Each arm of a tray-carrying robot is a steel tube, 20 mm in outside diameter, that must come off for service. This part closes the end of the 30 mm square steel shoulder bar and receives the arm. Take the bar's axis as datum: the arm tube lies on it and enters by 4 mm, and on one side a cable with a 10 mm plug passes through as well. A 76 mm flange, 6 mm thick, is welded round the tube and lies flat on this part. The arm leaves outward and then bends down, so a straight screwdriver reaches only the upper part of the joint. The worst case is full trays with a guest's hand on the middle of a front rim. With the weight of trays and arms, it twists each joint by about 54 N m about the bar's axis and loads it with about 145 N downward. The arm must return to the same angle each time, or the trays will not sit level. The shop needs 400 a year for indoor use.

The joint has two tasks, clamping the arm and fixing its angle, and I give them to different holes. The part is a 76 mm disc of 6 mm S355, laser-cut and welded to the bar. Its 20.5 mm bore takes the tube's end with 0.25 mm of room all round, and lets the cable through; the dowels centre the arm.

Three M6 threads sit at the top and 60 degrees to each side, where the driver reaches them. Two 6 mm reamed holes for dowels sit below, at 120 degrees from the top. All are on a 56 mm circle, which leaves at least 6.5 mm between hole and bar for the weld.

The dowels are 48.5 mm apart, so 54 N m puts about 1,110 N on each. With half of the 145 N, one carries 1,190 N: 42 MPa in shear, and about 33 MPa on the hole's wall. The screws need not hold the angle by friction.

Threads and dowel holes are cut after welding, in a jig on the frame, because heat would shift them.

The part in OpenSCAD (millimetres):

```openscad
// Shoulder plate. The bar's axis is z: the bar ends at z = 0 and the arm is on the +z side. On the robot, +x points up.

$fn = 180;

DOWEL_D = 6;
DOWEL_LEAD_IN = 0.3;
FLANGE_D = 76;
FLANGE_T = 6;
FLANGE_PCD = 56;
// degrees from the top: a straight driver reaches the screws over the arm
FLANGE_SCREWS = [-60, 0, 60];
FLANGE_DOWELS = [-120, 120];
SCREW_D = 6;
TUBE_D = 20;
eps = 0.01;

module on_flange(angles) {
    for (a = angles)
        rotate([0, 0, a])
            translate([FLANGE_PCD / 2, 0, 0])
                children();
}

module tapped(d, depth) {
    translate([0, 0, -eps])
        cylinder(d = d, h = depth + 2 * eps);
}

// Dowel holes, with a lead-in.
module reamed(d, depth) {
    translate([0, 0, -eps])
        cylinder(d = d, h = depth + 2 * eps);
    translate([0, 0, depth - DOWEL_LEAD_IN])
        cylinder(r1 = d / 2, r2 = d / 2 + DOWEL_LEAD_IN + eps, h = DOWEL_LEAD_IN + eps);
}

module washer(outside, bore, thickness) {
    linear_extrude(thickness)
        difference() {
            circle(d = outside);
            circle(d = bore);
        }
}

difference() {
    washer(FLANGE_D, TUBE_D + 0.5, FLANGE_T);
    on_flange(FLANGE_SCREWS) tapped(SCREW_D, FLANGE_T);
    on_flange(FLANGE_DOWELS) reamed(DOWEL_D, FLANGE_T);
}
```
